Please design the loose flange that presses a thin ring blade against its mount on a dicing spindle. Dimensions are in mm, forward from the blade's front face on a new set.

The mount's rim is 52 across and supports the blade from 49 to 51.4. Its 39.99 pilot can stand up to 1.2 forward. A 24.995 band, 0.5 wide, centres the flange; it starts 2.2 to 3.2 forward, depending on the blade. The mount's boss ends 15 ahead of its own blade seat. It is 17-4PH at 35 HRC.

A nut presses with 540 N on a ring from 26.1 to 28.4, 4.5 forward. Its 34 head spans 9 to 15 forward, and its thread starts 3.25 beyond its pressing face.

At 40,000 rpm the clamp must stay shut, and 0.005 is all the play that balance allows. Gloved fingers pull the flange off at each blade change. Fitted backwards, it must not clamp. Deionised water wets it. Nothing may flake off.

Spin decides the section. The 2.7 web lies 1.8 to 4.5 from the blade, with the cone and grip collar beyond it. Their outward pull turns the clamping land towards the blade, not away from it.

The flange is turned from 17-4PH, aged harder than the mount against galling, then ground and left bare. Its 25 bore is honed to its own mount for the 0.005 play. After chamfers, the bore is parallel from 2.1 to 4.2, which holds the band with every blade.

The recess clears the 1.2 pilot by 0.6, so only the land from 49 to 51.4 presses. A well of 37 leaves 1.5 round the nut's head.

For the fingers, a 42 collar stands over a 39 neck, with a 30° flare that a turning tool can follow. The flange is 15 deep: backwards, it rests on the pilot and keeps the nut's thread 2.65 short of the boss.

The part in build123d (millimetres):

```python
"""Front flange; z = 0 is the blade's front face, and forward is -z."""

from math import radians, tan
from build123d import *

RIM_D = 52
EDGE = 0.3
LAND_BORE = 49  # inner edge of the lands that pinch the blade
BOSS_D = 25  # sliding fit of the front flange
ROOT_R = 0.5
PITCH = 1
THREAD_L = 5.5
RUNOUT_W = 2 * PITCH
BOSS_L = 7.5
FLANGE_RIM = 4.5
RECESS_DEPTH = 1.8  # inside the land; clears the pilot
WEB = 2.7
WELL_D = 37  # takes the nut
FLANGE_CONE_H = 4.5
GRIP_NECK_D = 39
GRIP_D = 42  # undercut collar for the fingers or a flange gripper
GRIP_W = 1
GRIP_ANGLE = 30
NOSE_L = BOSS_L + RUNOUT_W + THREAD_L
FLANGE_H = NOSE_L  # the wrong way round, it keeps the nut off its thread
WELL_Z = -RECESS_DEPTH - WEB
GRIP_NECK_Z = -FLANGE_RIM - FLANGE_CONE_H
FLARE_Z = GRIP_W - FLANGE_H + (GRIP_D - GRIP_NECK_D) / (2 * tan(radians(GRIP_ANGLE)))
NUT_H = NOSE_L + WELL_Z


def circles(builder, *places):
    """The round edges at the given (diameter, z)."""
    return [e for e in builder.edges().filter_by(GeomType.CIRCLE) for d, z in places
            if abs(2 * e.radius - d) < 1e-3 and abs(e.arc_center.Z - z) < 1e-3]


with BuildPart() as flange:
    # Rim
    # Bore, cone and grip collar
    with BuildSketch(Plane.XZ):
        Polygon((BOSS_D / 2, 0), (BOSS_D / 2, -FLANGE_H), (GRIP_D / 2, -FLANGE_H), (GRIP_D / 2, GRIP_W - FLANGE_H),
                (GRIP_NECK_D / 2, FLARE_Z), (GRIP_NECK_D / 2, GRIP_NECK_Z), (RIM_D / 2, -FLANGE_RIM), (RIM_D / 2, 0),
                align=None)
    revolve(axis=Axis.Z)
    # Recess inside the land
    with BuildSketch():
        Circle(LAND_BORE / 2)
    extrude(amount=-RECESS_DEPTH, mode=Mode.SUBTRACT)
    # Well for the nut
    with BuildSketch(Plane.XY.offset(WELL_Z)):
        Circle(WELL_D / 2)
    extrude(amount=-NUT_H, mode=Mode.SUBTRACT)
    chamfer(circles(flange, (RIM_D, 0), (BOSS_D, -RECESS_DEPTH), (BOSS_D, WELL_Z), (WELL_D, -FLANGE_H),
                    (GRIP_D, -FLANGE_H)), EDGE)
    fillet(circles(flange, (LAND_BORE, -RECESS_DEPTH), (WELL_D, WELL_Z), (GRIP_NECK_D, GRIP_NECK_Z)), ROOT_R)

result = flange.part
```
